One nut per razor, 200,000 a year, closes the handle's tail and carries the clamp spring. It is the last piece fitted, from the tail, down a 10.5 mm bore that leaves no room for a spanner.

Datum: the shoulder on the rod's end, distances toward the tail. The rod is 4 mm across with flats 2.8 mm apart. Beyond the shoulder it has a 1.8 mm relief for 1.3 mm, then an M2.5 x 0.45 thread to 5.0 mm. The nut has to be pulled up hard against the shoulder, so that it doesn't work loose. The spring is 6.4 mm outside and 4.8 mm inside; its end must sit 1.0 mm from the datum, central on the rod, and presses with 22 N. The bore's open end is at 6.5 mm. The rod moves up to 0.3 mm further out in use, and the nut must stay inside. Expect soapy water.

A screwdriver is the simplest tool that reaches, so this is a round nut with a slot, 1.5 mm wide and 1 mm deep, across its tail face. It is turned and tapped from free-cutting C360 brass, then slotted.

A boss, 4.6 mm across and 1 mm high, does two jobs. It fits inside the 4.8 mm spring and centres it, and its end seats on the rod's shoulder, which puts the spring's seat at the 1.0 mm asked for. A 2.6 mm counterbore, 0.7 mm deep, leads the thread in and still leaves the shoulder a face to sit on.

The body is 10 mm across, so the bore keeps the rod's tail within 0.25 mm of centre. It is 5 mm long and ends at 6.0 mm. With the rod 0.3 mm further out, it is still 0.2 mm inside.

The rod's thread ends level with the slot's floor. That gives 3.7 mm of engagement, about 1.5 diameters. Only tightness holds the nut.

CAD program (FreeCAD, mm):

```python
"""Rod nut.

Z = 0 is the spring's seat, 1.0 mm tailward of the rod's shoulder; +Z points away from the tail.
"""

import FreeCAD as App
import Part
from FreeCAD import Vector

EDGE_BREAK = 0.3
ROD_THREAD = 2.5
NUT_D, NUT_L, NUT_SLOT_W, NUT_SLOT_DEPTH, NUT_MOUTH_D, NUT_MOUTH_L = 10, 5, 1.5, 1, 2.6, 0.7
NUT_BOSS_D, NUT_BOSS_L = 4.6, 1  # centres the spring, and is screwed tight against the rod's shoulder

slot = Part.makeBox(2 * NUT_D, NUT_SLOT_W, NUT_SLOT_DEPTH, Vector(-NUT_D, -NUT_SLOT_W / 2, -NUT_L))

body = Part.makeCylinder(NUT_D / 2, NUT_L, Vector(0, 0, -NUT_L))
rims = [e for e in body.Edges if isinstance(e.Curve, Part.Circle)]
body = body.makeChamfer(EDGE_BREAK, rims)

boss = Part.makeCylinder(NUT_BOSS_D / 2, NUT_BOSS_L)
bore = Part.makeCylinder(ROD_THREAD / 2, NUT_L + NUT_BOSS_L, Vector(0, 0, -NUT_L))
mouth = Part.makeCylinder(NUT_MOUTH_D / 2, NUT_MOUTH_L, Vector(0, 0, NUT_BOSS_L - NUT_MOUTH_L))

nut = body.fuse(boss).cut(bore).cut(mouth).cut(slot).removeSplitter()

result = nut
Part.show(result)
```
